In a palletizing robot this rod passes the elbow drive's motion from a crank to the forearm's tail, pushing and pulling with up to 24 kN. Its two pivots are parallel and 900 mm apart; at each, a hardened pin with a Ø32.03 seat is shrunk in, and rings of Ø40 bear on both sides, 42 mm apart. Each end swings in a fork whose slot is 48 mm wide, with its floor 57 mm from the pin's axis at the nearest. The hall is dusty, and 200 are needed a year.

The rod sees only push and pull, so it runs straight between its pins. I cast it in ductile iron: eyes and shank come in one piece, and only the eyes are faced and bored. A bar with welded eyes would have its joints in the line of a reversing load.

Each eye is 42 mm wide, which leaves 3 mm to either side of the slot, and its 36 mm radius clears the floor by about 20. That radius leaves 20 mm of iron round the Ø32 bore to hold the shrink fit.

The shank is 44 × 30 mm with rounded edges. At 24 kN it sees 24,000 / 1,270 = 19 MPa, and it would buckle at about 190 kN, so strength has plenty in hand. The shank runs into the eyes in wide curves, and its sides have 1.5° of draft from the parting plane.

CAD program (CadQuery, mm):

```python
"""Push rod."""

import math
import cadquery as cq

DRAFT = 1.5
SLOPE = math.tan(math.radians(DRAFT))
BLEND = 6
BREAK = 0.5  # the blends end this far short of the eyes' faces
ARM_LENGTH = 900
PIN_SEAT = 32
LEAD = 1
PUSH_EYE_HALF = 21
EYE_RADIUS = 36
ROD_EDGE, ROD_NECK = 6, 60
PUSH_DEPTH = 44
PUSH_HALF = 15


def belt(circles):
    """The outline that runs anticlockwise round the circles (x, y, radius)."""
    spans = []
    for (ax, ay, ra), (bx, by, rb) in zip(circles, circles[1:] + circles[:1]):
        out = math.atan2(by - ay, bx - ax) - math.acos((ra - rb) / math.hypot(bx - ax, by - ay))
        c, s = math.cos(out), math.sin(out)
        spans.append(((ax + ra * c, ay + ra * s), (bx + rb * c, by + rb * s)))
    outline = cq.Workplane("XY").moveTo(*spans[0][0])
    for (_, end), (onward, _) in zip(spans, spans[1:] + spans[:1]):
        outline = outline.lineTo(*end).tangentArcPoint(onward, relative=False)
    return outline.close()


def beam(outline, half, edge):
    """A link's body: drafted to both sides of its parting plane."""
    return (
        outline.extrude(half, taper=DRAFT)
        .faces(">Z").edges().fillet(edge)
        .mirror("XY", union=True)
    )


def boss(radius, half):
    """A round boss across the parting plane, of this radius at its ends."""
    root = radius + SLOPE * half
    return (
        cq.Workplane("XZ")
        .polyline([(0, -half), (radius, -half), (root, 0), (radius, half), (0, half)])
        .close()
        .revolve(360, (0, 0), (0, 1))
    )


def rod_body(length, depth, half, eye_half):
    eye, edge = EYE_RADIUS - 3, depth / 2 + ROD_NECK
    outline = belt([
        (0, 0, eye),
        (75, -edge, -ROD_NECK),
        (length - 75, -edge, -ROD_NECK),
        (length, 0, eye),
        (length - 65, edge, -ROD_NECK),
        (65, edge, -ROD_NECK),
    ])
    eye_boss = boss(EYE_RADIUS, eye_half)
    rod = (
        beam(outline, half, ROD_EDGE)
        .union(eye_boss)
        .union(eye_boss.translate((length, 0, 0)))
    )

    # Round the inside corners where the bosses meet the beam
    reach, top = EYE_RADIUS + SLOPE * eye_half, half + BREAK
    corners = cq.selectors.BoxSelector((0, -reach, -top), (reach, reach, top)) + cq.selectors.BoxSelector(
        (length - reach, -reach, -top), (length, reach, top)
    )
    return rod.edges(corners).fillet(min(BLEND, eye_half - half - BREAK))


rod = (
    rod_body(ARM_LENGTH, PUSH_DEPTH, PUSH_HALF, PUSH_EYE_HALF)
    .faces(">Z").workplane(origin=(0, 0, 0))
    .pushPoints([(0, 0), (ARM_LENGTH, 0)])
    .hole(PIN_SEAT)
)

# Lead-ins at both mouths of the pin seats
result = rod.faces("<Z or >Z").edges(cq.selectors.RadiusNthSelector(0)).chamfer(LEAD)
```
